In a wafer box's door, a load port's T key (for a 14 x 5.3 mm slot) turns a part that works two latch links; 400,000 a year. Design that part.

Origin on the key's axis, at the door's face, 18 mm above its floor; y up, seen from the port; heights count from the floor. A quarter turn clockwise unlocks. Two link pins, 5 mm thick, move only along y, from 26 to 18 mm either side of the axis; their tops reach 6.6 mm up, and the links' flat tops lie at 3. Each resists with 56 N while locking, and their load must not turn the part back. The floor carries a ring 17.6 mm outside and 3 mm high, stop posts 4 mm thick on a 31 mm radius at 65.4° and -39.4°, and bumps whose crests are at radius 36.5 at 18° and -58°, all repeated at 180°. A cover lies 15.5 mm up. The key enters, with the latch locked, through its upright slot, 14 mm along y. Its two arc slots for fingers, 18 mm wide on a 22 mm radius, run from 45° to -45° and opposite. Below it hang a ring about the axis, 19.2 mm inside and 22.8 mm outside, and a 2.4 mm rib from the ring along y both ways, all down to 10.8 mm above the floor; two 1.8 mm ribs parallel to x, 36.5 mm above and below the axis, hang down to 8.5 mm. People must also be able to turn it with two fingers. Torque may reach 1.7 N·m, without grease.

Pins, ring and bumps all slide dry on it, so I choose acetal, injection moulded. The base is a 3 mm disc of 35 mm radius, with a collar below that runs round the floor's ring.

Two arc slots draw the pins from 26 to 18 mm. For the 15° next to the locked end their radius is constant, so a pin's push points at the axis and cannot turn the plate. The rest of the slot leaves that arc tangentially, without a jolt.

I cut the disc's sides flat, 52 mm apart, which frees room for two springy rim arms, about 2.5 mm thick. Their noses reach radius 37.5 and bend in 1 mm over each bump. That strains them by only about 0.3 %, so they can click for years. Two pegs below meet the stop posts after exactly 90°.

The key socket has a wide lead-in and narrows to the key slot's size at its bottom. Two 17 mm holes with raised edges take the fingers.

The model, in CadQuery:

```python
"""Rotary plate. Drawn locked. z = 0 lies at the door's face, 18 mm above its floor. Its socket has the key slot's size of SEMI E62."""

from math import cos, radians, sin
import cadquery as cq

DRAFT = 0.6
PLAY = 0.2
KEY_SLOT = (5.3, 14)
FLOOR_Z = -18
COVER_T = 2.5
TURN, DWELL, CAM_R, STROKE, CAM_PIN_D = 90, 15, 26, 8, 5
DISC_R, DISC_Z, DISC_T, JOURNAL_D = 35, -14.7, 3, 18
FINGER_R, FINGER_D = 22, 17
ARM_T, ARM_H, CHORD_X, NUB_ANGLE, NUB_R = 2.7, 7, 26, 25, 2.5
STOP_R = 31
STOP_D = 4
STOP_ANGLE = 58


def level(z):
    return cq.Workplane("XY", origin=(0, 0, z))


def polar(radius, angle):
    return radius * cos(radians(angle)), radius * sin(radians(angle))


top, under_cover = DISC_Z + DISC_T, -COVER_T - 0.3
fingers = [polar(FINGER_R, 45), polar(FINGER_R, 225)]

plate = (
    level(DISC_Z)
    .circle(DISC_R)
    .extrude(DISC_T)
    .intersect(level(DISC_Z).rect(2 * CHORD_X, 2 * DISC_R + 2).extrude(DISC_T))
)

path_r = DISC_R - ARM_T / 2
arm_slot = (
    cq.Workplane("XY")
    .moveTo(*polar(path_r, -48))
    .threePointArc(polar(path_r, (NUB_ANGLE - 47) / 2), polar(path_r, NUB_ANGLE + 1))
    .offset2D((ARM_T - 0.1) / 2)
    .val()
)
arm_profile = (
    cq.Sketch()
    .face(arm_slot)
    .push([polar(DISC_R, NUB_ANGLE)])
    .circle(NUB_R)
    .reset()
    .clean()
)
arm = level(DISC_Z).placeSketch(arm_profile).extrude(ARM_H, taper=DRAFT)
plate = plate.union(arm).union(arm.rotate((0, 0, 0), (0, 0, 1), 180))

journal = (
    level(DISC_Z)
    .circle(JOURNAL_D / 2 + 2)
    .extrude(FLOOR_Z - DISC_Z, taper=DRAFT)
    .cut(level(DISC_Z).circle(JOURNAL_D / 2).extrude(FLOOR_Z - DISC_Z, taper=-DRAFT))
)
stops = (
    level(DISC_Z)
    .pushPoints([polar(STOP_R, STOP_ANGLE), polar(STOP_R, STOP_ANGLE + 180)])
    .circle(STOP_D / 2)
    .extrude(FLOOR_Z - DISC_Z + 0.3)
)
plate = plate.union(journal).union(stops)

# key socket and ribbed finger holes
socket_profile = (
    cq.Sketch()
    .rect(KEY_SLOT[0] + 3.8, KEY_SLOT[1] + 3.8)
    .vertices()
    .fillet(2.7)
    .reset()
)
socket = level(top).placeSketch(socket_profile).extrude(under_cover - top, taper=DRAFT)
finger_walls = (
    level(top)
    .pushPoints(fingers)
    .circle(FINGER_D / 2 + 1.7)
    .extrude(under_cover - top, taper=DRAFT)
)
plate = plate.union(socket).union(finger_walls)

for wider, depth, taper in ((0.25, under_cover - DISC_Z, DRAFT), (1.2, 1, 35)):  # the holes and their lead-ins
    holes = (
        level(under_cover)
        .rect(KEY_SLOT[0] + wider, KEY_SLOT[1] + wider)
        .pushPoints(fingers)
        .circle((FINGER_D + wider) / 2)
        .extrude(-depth, taper=taper)
    )
    plate = plate.cut(holes)

dwell_r = CAM_R + PLAY
cam = (
    level(DISC_Z)
    .moveTo(*polar(dwell_r, 88.5))
    .threePointArc(polar(dwell_r, 88.5 + (DWELL + 1.5) / 2), polar(dwell_r, 90 + DWELL))
    .tangentArcPoint(polar(CAM_R - STROKE - PLAY - 0.15, 92 + TURN), relative=False)
    .offset2D(CAM_PIN_D / 2 + PLAY)
    .extrude(DISC_T)
)
plate = plate.cut(cam).cut(cam.rotate((0, 0, 0), (0, 0, 1), 180))

result = plate
```
